Close the underside of a robot vacuum's left wheel housing, and hold the wheel's swinging arm up in its bearings. Datum: the floor under the robot's centre, x left, y rearward, z up, mm.

The opening in the 3 mm chassis floor (z 11 to 14) spans x 95 to 131 and y -14 to 88. Its front outer corner is cut off at 45 degrees, and behind y 76.4 it narrows to x 104 to 120. Inboard of x 98.5, behind y 11.5, the space belongs to the tyre.

The arm pivots about y -1, z 34, on a 28 collar at x 96 to 98 and an 8 trunnion at x 129 to 131. The trunnion presses down with up to 6.6 N. The arm's gearcase, x 104 to 121, swings down through the floor between y 34 and 63. Its travel must end on a stop at x 130, y 17, z 34.

The housing offers a boss for one 2.9 screw at (112, 82.3), face at z 16. Housing, arm and cover are put together first, then lowered into the chassis from above and screwed down there. Service staff must get it off. 50,000 a year.

One moulding in ABS can be lid, lower bearing and stop together. The plate is 2 mm thick and flush with the underside, with a window 18.8 x 39 mm for the gearcase.

Two upright saddles carry the arm: one hollowed to 28.2 mm for the collar, one to 8.3 mm for the trunnion. A third upright, ending at 33.9 mm, is the lower stop.

There is only one screw, at the rear, so the front must hold itself. A tongue lies on the chassis floor at the front edge. A second reaches over the cut corner, close to the trunnion's saddle, and takes its 6.6 N where it arises. A rib 1.6 mm thick and 8 mm high runs along the outer side from y -7 to 69 and ties saddle and stop together; the thin plate alone would bend between them.

The screw's head sits in a recess 3.2 mm deep, clear of sills. The cover does not come out downward: the front tongue reaches 1.5 mm over the chassis floor, and the saddles, with 0.1 to 0.15 mm of play round collar and trunnion, keep it from sliding back or tilting free. With the top shell off, service staff unscrew the housing, lift it out with the cover on it, and then undo the cover's screw. The notch drawn at the front edge is a mistake: a screwdriver there would sooner break the tongue than free the cover. It must be left out before the part is made.

The part in build123d (millimetres):

```python
"""Left wheel cover."""

import math
from build123d import *

WALL = 2
THIN = 1.8  # gearcases, housings and covers
DRAFT = 0.6
COVE = 1
RIB_COVE = 0.6
CLEAR = 3.2
HEAD = 6.4
BELLY_Z = 11
FLOOR_T = 3
RIB = 1.6
FLOOR_Z = BELLY_Z + FLOOR_T
PIVOT_Y = -1
PIVOT_Z = 34
ARM_HALF = 14.2
TRUNNION_D = 8
HOOD_X = (75.2, 96, 131)
COVER_SCREW, COVER_TOP, COVER_SEAT = (112, 82.3), BELLY_Z + WALL, FLOOR_Z + 2
CORNER_TONGUE = (127.8, 130.6, -12.5, -4.5)  # lies on the chassis beside the trunnion's saddle, and takes its load
COVER_RIB_X, COVER_RIB_Y, COVER_RIB_H = 129, (-7, 69), 8  # its outer face, ends and height; it ties the saddle and the lower stop together
TYRE_SLOT = (77, 98.5, 11.5, 87)
CASE_WINDOW = (103.2, 122, 32, 71)


def shape(*corners):
    """A polygon; a third number rounds that corner."""
    with BuildSketch() as sketch:
        Polygon(*[c[:2] for c in corners], align=None)
        for x, y, radius in (c for c in corners if len(c) > 2 and c[2]):
            fillet(sketch.vertices().sort_by_distance((x, y, 0))[0], radius)
    return sketch.sketch


def rect(x0, x1, y0, y1, radius=0):
    return shape((x0, y0, radius), (x1, y0, radius), (x1, y1, radius), (x0, y1, radius))


def discs(places, d):
    with BuildSketch() as sketch:
        with Locations(*places):
            Circle(d / 2)
    return sketch.sketch


def drafted(sketches, z0, z1, draft=DRAFT, on=Plane.XY):
    """Solids that have the outline at z0 and narrow toward z1 (or spread, with a negative draft)."""
    solids, way = [], math.copysign(1, z1 - z0)
    for sketch in sketches if isinstance(sketches, list) else [sketches]:
        for face in sketch.faces():
            solid = Solid.extrude(face.moved(Pos(0, 0, z0)), (0, 0, z1 - z0))
            if draft:
                sides = [f for f in solid.faces() if abs(f.normal_at().Z) < 0.5]
                solid = solid.draft(sides, Plane((0, 0, z0), z_dir=(0, 0, way)), draft)
            solids.append(solid.moved(on.location))
    return solids


def pad(sketches, z0, z1, draft=DRAFT, on=Plane.XY):
    add(drafted(sketches, z0, z1, draft, on))


def pocket(sketches, z0, z1, draft=DRAFT, on=Plane.XY):
    add(drafted(sketches, z0, z1, draft, on), mode=Mode.SUBTRACT)


def pierce(sketches, z0, z1, on=Plane.XY):
    pocket(sketches, z0, z1, 0, on)


def cove(builder, radius=COVE, where=lambda x, y, z: True):
    """Rounds the corners in which the last feature meets the rest; where: which of them, by their middles."""
    fillet(builder.edges(Select.NEW).filter_by(lambda edge: where(*edge @ 0.5)), radius)


ALONG_X = Plane.YZ


def cover_plan(side):
    corners = [(95.3, -14), (124.5, -14), (131.2, -7.3), (131.2, 76.4, 4), (120, 76.4), (120, 88, 2), (104, 88, 2), (104, 76.4), (TYRE_SLOT[1], 76.4), (TYRE_SLOT[1], TYRE_SLOT[2]), (95.3, TYRE_SLOT[2])]
    return shape(*[(side * c[0], *c[1:]) for c in corners])


CAM_SLOT = ((PIVOT_Y + 18, PIVOT_Z + 10), 4.6, FLOOR_Z - 1)

outer = HOOD_X[2]
with BuildPart() as cover:
    pad(cover_plan(1), BELLY_Z, COVER_TOP, 0)
    pierce(rect(*CASE_WINDOW, 1.5), BELLY_Z, COVER_TOP)
    pierce(rect(104, 121, -14, -12.7), BELLY_Z, BELLY_Z + 0.9)  # a notch in the front edge, to be left out: the tongues hold this edge, and prising would break them
    pad(rect(COVER_RIB_X - RIB, COVER_RIB_X, *COVER_RIB_Y), COVER_TOP - 1, COVER_TOP + COVER_RIB_H)
    cove(cover, RIB_COVE)
    pad(rect(104, 121, -14, -11.5), COVER_TOP, FLOOR_Z, 0)
    pad(rect(104, 121, -15.7, -11.5), FLOOR_Z, FLOOR_Z + THIN, 0)  # tongue on the chassis
    pad(rect(*CORNER_TONGUE) & cover_plan(1), COVER_TOP, FLOOR_Z, 0)
    pad(rect(*CORNER_TONGUE), FLOOR_Z, FLOOR_Z + THIN, 0)
    pad(rect(HOOD_X[1] + 0.1, HOOD_X[1] + 2.3, PIVOT_Y - 11, PIVOT_Y + 11), COVER_TOP, PIVOT_Z - 9.5)  # saddles
    pad(rect(outer - 2.2, outer, PIVOT_Y - 4.1, PIVOT_Y + 4.1), COVER_TOP, PIVOT_Z - 1.8)
    pierce(discs([(PIVOT_Y, PIVOT_Z)], 2 * ARM_HALF - 0.2), HOOD_X[1] - 1, HOOD_X[1] + 4, ALONG_X)
    pierce(discs([(PIVOT_Y, PIVOT_Z)], TRUNNION_D + 0.3), outer - 4, outer + 1, ALONG_X)
    pad(rect(outer - 2.2, outer, CAM_SLOT[0][0] - CAM_SLOT[1], CAM_SLOT[0][0] + CAM_SLOT[1]), COVER_TOP, PIVOT_Z - 0.1)  # the arm's lower stop
    pad(discs([COVER_SCREW], 9.6), COVER_TOP, COVER_SEAT, 0)
    pierce(discs([COVER_SCREW], HEAD), BELLY_Z, COVER_SEAT - THIN)
    pierce(discs([COVER_SCREW], CLEAR), BELLY_Z, COVER_SEAT)

result = cover.part
```
